The part covers a spinning scrub roller from above and behind, and ties the roller's two end plates to the bracket that lifts them all.

Measured from the roller's axis (y back, z up):

- Roller: 80 mm across, 400 long, bristles that throw water
- End plates: inner faces at x ±201, each with 4.5 mm holes at (y, z) = (-42.5, 49.5), (24.5, 49.5) and (49.5, -17)
- Spray pipe, 8 mm across, along the roller at (34, 34)
- Lift bracket: flat, bears at y 48, with 4.5 mm holes at x ±65, z 18 and 55
- Worst load: a jammed lift pulls the bracket with 500 N, upright, 19 mm behind its bearing face
- An air duct limits the height to z 66
- Roller's motor, 52 mm across, fixed to one end plate: it lies over the roller about (y, z) = (-10.5, 74.6), from x -201 to -93, so its underside is at z 48.6, and at 46.6 when it is let down in its slots to slacken the belt
- Wet, with mild detergent
- Yearly need: 3,000

Everything here is constant along the roller, so an extrusion in 6063-T6, sawn to 402 mm and anodised, gives the whole shape. Its section is an L: a roof 44 mm above the axis and a back wall 44 mm behind it. Both clear the bristles by 4 mm, and the spray pipe fits in the corner.

Three lobes hold 3.3 mm ports in line with the end plates' holes. They are tapped M4, 12 mm deep, from both ends, so the plates need no brackets.

The roof is 2.5 mm thick, which leaves 2 mm under the motor, just enough to let it down when the belt is slackened. The back wall is 4 mm, because the bracket's four M4 screws thread into it. It is also the beam: 250 N × 136 mm from end plate to screw is 34 N m, and a wall 4 × 85.5 mm has 4,870 mm³, so this bending stays below 10 MPa, even with the screw holes taken out; the twist from the 19 mm offset adds to it.

The part in build123d (millimetres):

```python
"""Deck hood."""

import math
from functools import cache
from build123d import *

SIDES = (1, -1)
UP = (0, 0, 1)
LEFT = (1, 0, 0)
BACK = (0, 1, 0)
CUT = Mode.SUBTRACT
SHEET = 3
ROLLER_L = 400
HOOD_R = 44
HOOD_T = 2.5
HOOD_BACK = 48
HOOD_TOP = 63
HOOD_HALF = ROLLER_L / 2 + 1
HOOD_PORTS = [(-42.5, 49.5), (24.5, 49.5), (49.5, -17)]
PORT_CORE = 3.3
PORT_THREAD = 12
BRACKET_SCREWS = [(x, z) for x in (-65, 65) for z in (18, 55)]


def sin(degrees):
    return math.sin(math.radians(degrees))


def tan(degrees):
    return math.tan(math.radians(degrees))


def side(x):
    """Sketch plane with y and z; it extrudes toward +x."""
    return Plane.YZ.offset(x)


def spot(x, y, z, way=UP):
    """A place whose own z points along way."""
    way = Vector(way).normalized()
    guide = Vector(BACK if abs(way.X) > 0.9 else LEFT)
    return Location(Plane((x, y, z), x_dir=guide - way * guide.dot(way), z_dir=way))


def face_of(*corners):
    """A flat face through corners (x, y) or (x, y, radius)."""
    points, ends = [Vector(c[0], c[1]) for c in corners], []
    for k, corner in enumerate(corners):
        here, radius = points[k], corner[2] if len(corner) > 2 else 0
        before, after = (points[k - 1] - here).normalized(), (points[(k + 1) % len(points)] - here).normalized()
        half = before.get_angle(after) / 2
        reach = radius / tan(half)
        ends.append((here + before * reach, radius and here + (before + after).normalized() * (radius / sin(half) - radius), here + after * reach))
    edges = []
    for (start, middle, end), following in zip(ends, ends[1:] + ends[:1]):
        edges += [Edge.make_three_point_arc(start, middle, end)] if (end - start).length > 1e-6 else []
        edges += [Edge.make_line(end, following[0])] if (following[0] - end).length > 1e-6 else []
    face = Face(Wire(edges))
    return face if face.normal_at().Z > 0 else -face


def outline(*corners, mode=Mode.ADD):
    add(face_of(*corners), mode=mode)


def discs(centres, d, mode=Mode.ADD):
    with Locations(*centres):
        Circle(d / 2, mode=mode)


def rod(d, z0, z1, at=(Location(),), mode=Mode.ADD, taper=0):
    """A round from z0 to z1 along the z of each place; it narrows toward z1 by taper."""
    with Locations(*(place * Pos(0, 0, z0) * Rot(0 if z1 > z0 else 180, 0, 0) for place in at)):
        length, align = abs(z1 - z0), (Align.CENTER, Align.CENTER, Align.MIN)
        if taper:
            Cone(d / 2, d / 2 - length * tan(taper), length, align=align, mode=mode)
        else:
            Cylinder(d / 2, length, align=align, mode=mode)


def holes(places, d, depth, start=0):
    """Holes into the work under each screw's place."""
    rod(d, -start, -depth, places, CUT)


PLATE_X = HOOD_HALF + SHEET


def on_plate(s, points, out=0):
    return [spot(s * (PLATE_X + out), y, z, (s, 0, 0)) for y, z in points]


BRACKET_PLACES = [spot(x, HOOD_BACK + SHEET, z, BACK) for x, z in BRACKET_SCREWS]


def hood_profile():
    """Corners (y, z, radius) of the hood's extrusion, with a lobe round each screw port."""
    r, outer, back = HOOD_R, HOOD_R + HOOD_T, HOOD_BACK
    (front_y, front_z), (top_y, top_z), (low_y, low_z) = HOOD_PORTS
    return [(r, low_z - 5.5, 1), (low_y + 4.5, low_z - 5.5, 3), (low_y + 4.5, low_z + 4.5, 3), (back, low_z + 4.5, 1), (back, HOOD_TOP, 1), (r, HOOD_TOP, 1), (r, outer, 1.5),
            (top_y + 4.5, outer, 1), (top_y + 4.5, top_z + 4.5, 3), (top_y - 4.5, top_z + 4.5, 3), (top_y - 4.5, outer, 1),
            (front_y + 4.5, outer, 1), (front_y + 4.5, front_z + 4.5, 3), (front_y - 4.5, front_z + 4.5, 3), (front_y - 4.5, r, 1), (r, r, 3)]


@cache
def make_deck_hood():
    with BuildPart() as part:
        with BuildSketch(side(0)):
            outline(*hood_profile())
            discs(HOOD_PORTS, PORT_CORE, CUT)
        extrude(amount=HOOD_HALF, both=True)
        holes([place for s in SIDES for place in on_plate(s, HOOD_PORTS)], 4, SHEET + PORT_THREAD)
        holes(BRACKET_PLACES, 4, SHEET + 5)
    return part.part


result = make_deck_hood()
```
